Job: one of four legs of a 58 kg spraying drone. It leans 21.5°, ties the hub to a landing skid, and carries two clamps, one for the tank and one for a crossbar between left and right legs.

All positions are measured along the leg from the floor of its lower socket:

- Lower and upper sockets are bored 25.1 mm; the upper one's floor is at 658.2 mm.
- M4 cross bolts, fore and aft: at 24 and 628.2 mm.
- Clamps, bored 25.1 mm: centres at 95.9 and 380.8 mm. Each has an M3 locating screw, also fore and aft, that enters the leg.
- Landing: 800 N upward from the skid, acting 40 mm outboard of the lower clamp. The upper clamp, for the tank, adds 520 N downward, 36 mm inboard of the leg. With a stone right under it, one leg may briefly take all four legs' load from the ground.
- Wet, with crop chemicals.
- 600 a year.

The sockets and clamps settle the outside diameter and the length, so wall and alloy are what I choose. A drawn tube of 25 × 1 mm, sawn to 658.2 mm and drilled in a jig, does the job.

At the lower clamp, 800 N × 40 mm = 32 N m, over a section modulus of 435 mm³, gives 74 MPa. Even with the tank clamp's 520 N × 36 mm = 19 N m added, it is 117 MPa. If one leg takes the whole landing, the 74 MPa becomes about 296 MPa. 6061 yields near 275 MPa and would stay bent; 7075 yields near 500 MPa. Bare 7075 pits in the wet and in crop chemicals, so the tube is anodised once it is drilled.

All holes run fore and aft. The leg bends in the plane of its lean, so they lie on the neutral axis, where they weaken it least. The bolt holes are 4.5 mm. The two for the clamps' screws are a close 3.2 mm, because they set each clamp's height and angle.

The part in build123d (millimetres):

```python
"""Leg."""

import math
from functools import cache
from build123d import *

ARM_Z = 690  # arm axes over the floor
CLEAR = {3: 3.4, 4: 4.5, 5: 5.5, 6: 6.6}  # clearance holes
PIN_HOLE = 3.2  # close holes for the M3 screws that set the clamps' height and angle
PLATE_T, PLATE_GAP = 2, 50
TRACK = 750
SKID_Z = 19
LEG_D = 25
LEG_WALL = 1
LEAN = 21.5
SOCKET_FLOOR = 20
SOCKET_BOLT = 50
TEE_H = 13
TEE_BOLT = 38
COLLAR_REACH = 39
BAR_Z = 107
SIN_LEAN, COS_LEAN = math.sin(math.radians(LEAN)), math.cos(math.radians(LEAN))
PLATE_Z = ARM_Z - PLATE_GAP / 2 - PLATE_T  # underside of the lower plate
LEG_RUN = (PLATE_Z - SKID_Z) / COS_LEAN  # from the skid's axis to that plate
WING_Z = 386
TANK_RAIL, TANK_RAIL_EYE = (12, 20), 6
CUT = Mode.SUBTRACT


def rod(d, a, b, mode=Mode.ADD):
    """A cylinder from a to b in the piece that is being built."""
    a, b = Vector(a), Vector(b)
    add(Solid.make_cylinder(d / 2, (b - a).length, Plane(a, z_dir=b - a)), mode=mode)


def hole(d, a, b):
    rod(d, a, b, CUT)


def collar_station(z):
    """How far up its leg a clamp sits whose eye lies at height z, and that eye's x."""
    along = (z - SKID_Z + COLLAR_REACH * SIN_LEAN) / COS_LEAN
    return along, TRACK / 2 - along * SIN_LEAN - COLLAR_REACH * COS_LEAN


TANK_EYE_Z = WING_Z - TANK_RAIL[1] + TANK_RAIL_EYE
TANK_COLLAR_UP, TANK_RAIL_X = collar_station(TANK_EYE_Z)
BAR_COLLAR_UP, BAR_EYE_X = collar_station(BAR_Z)


def tube(d, wall, length, holes=(), side_holes=()):
    """A tube along X from 0, with cross holes (x, diameter) along Z and side holes along Y."""
    with BuildPart() as piece:
        rod(d, (0, 0, 0), (length, 0, 0))
        hole(d - 2 * wall, (0, 0, 0), (length, 0, 0))
        for x, size in holes:
            hole(size, (x, 0, -d), (x, 0, d))
        for x, size in side_holes:
            hole(size, (x, -d, 0), (x, d, 0))
    return piece.part


LEG_L = LEG_RUN - SOCKET_FLOOR - TEE_H - 1
COLLARS_UP = (TANK_COLLAR_UP, BAR_COLLAR_UP)
LEG_HOLES = [(up - TEE_H - 1, size) for ups, size in (((TEE_BOLT, LEG_RUN - SOCKET_BOLT), CLEAR[4]), (COLLARS_UP, PIN_HOLE)) for up in ups]


@cache
def make_leg():
    return tube(LEG_D, LEG_WALL, LEG_L, LEG_HOLES)


result = make_leg()
```
